- Seals a robot's upper bay against dust and light when its door is shut.
- Datum: middle of the bay's mouth, seen from the front; x to the right, y up.
- Door: flat aluminium back, x = ±126, y from -76.0 to 76.4. The seal stays on it.
- Bay: a plastic rim, 1.7 mm wide, centred on x = -118 and y = ±71, with corners of about 19 mm. It stops 3.5 mm short of the door's back.
- Hinge side: from x = 100 the rim slopes back, to 16 mm from the door's back, as room for a finger. A hinge guard is screwed to the door's back from x = 103, and the seal must keep off it.
- The hinge axis is at x = 139. The drive can spare 0.6 N m to press the seal.
- The bay must breathe as the door shuts.
- Needed: 2,000 a year.

The drive's small reserve sets the material: soft open-cell foam, which also lets air out as the door shuts. At 5 mm thick it is squeezed by 1.5 mm, or 30 %, in the 3.5 mm gap.

At that squeeze a common soft foam presses with about 2.5 kPa. The rim touches it over some 560 x 1.7 mm, but also drags down the foam beside it. In foam 5 mm thick that adds nearly 2 mm on each side, as if the rim were some 5.3 mm wide. The force is then 7.4 N, and about the hinge axis roughly 1.3 N m: over twice the 0.6, so the drive may fail to shut the door.

The foam must therefore be a softer grade, of at most 1 kPa at 30 %. That gives 3.0 N and roughly 0.5 N m, within the 0.6. The added width is an estimate, so the force must be measured on a cut sample before the sheet is ordered.

The strip is 8 mm wide and follows the rim's line, so about 3 mm lies on either side for a door that sits slightly off. It covers the free side, top and bottom in one C-shaped piece and ends at x = 100, before the hinge guard. The hinge side stays unsealed, for the finger room, so some dust and light can still get in there. One piece has no butt joints at the corners.

It is cut from self-adhesive sheet on a steel-rule die and pressed onto the door. The outline reaches y = ±75.75 and stays on the flat.

The model, in FreeCAD:

```python
"""Upper seal."""

import math
import FreeCAD as App
import Part
from FreeCAD import Vector

SMALL_WALL = 2.5
UPRIGHT_L = (272, 212)
RIM_END_X = 100
LINER_W = 240
LINER_R = 20
LINER_LOW = 40
LINER_HIGH = 26
SEAL_T, SEAL_W = 5, 8  # open-cell foam of at most 1 kPa, squeezed 30 % by a rim 1.7 wide: it asks about 0.5 N m of the door, and lets the bay breathe


def outline(points):
    """A flat face through square corners (x, y, radius)."""
    corners = [Vector(x, y, 0) for x, y, r in points]
    arcs = []
    for i, (x, y, r) in enumerate(points):
        corner = corners[i]
        back = (corners[i - 1] - corner).normalize()
        ahead = (corners[(i + 1) % len(corners)] - corner).normalize()
        middle = corner + (back + ahead) * (r * (1 - math.sqrt(0.5)))
        arcs.append((corner + back * r, middle, corner + ahead * r))
    edges = []
    for i, (start, middle, end) in enumerate(arcs):
        edges.append(Part.LineSegment(arcs[i - 1][2], start).toShape())
        edges.append(Part.Arc(start, middle, end).toShape())
    return Part.Face(Part.Wire(edges))


def mouth(bay):
    """The height of a liner's mouth."""
    return UPRIGHT_L[bay] - LINER_LOW - LINER_HIGH


def seal_corners(bay):
    """Round three sides of the mouth."""
    over, edges = (SEAL_W - SMALL_WALL) / 2, []
    for more, s in ((over, 1), (over - SEAL_W, -1)):
        x, y = -LINER_W / 2 - more, s * (mouth(bay) / 2 + more)
        edges += [(RIM_END_X, y, 2), (x, y, LINER_R + more), (x, -y, LINER_R + more), (RIM_END_X, -y, 2)]
    return edges


bay = 1

result = outline(seal_corners(bay)).extrude(Vector(0, 0, SEAL_T))
Part.show(result)
```
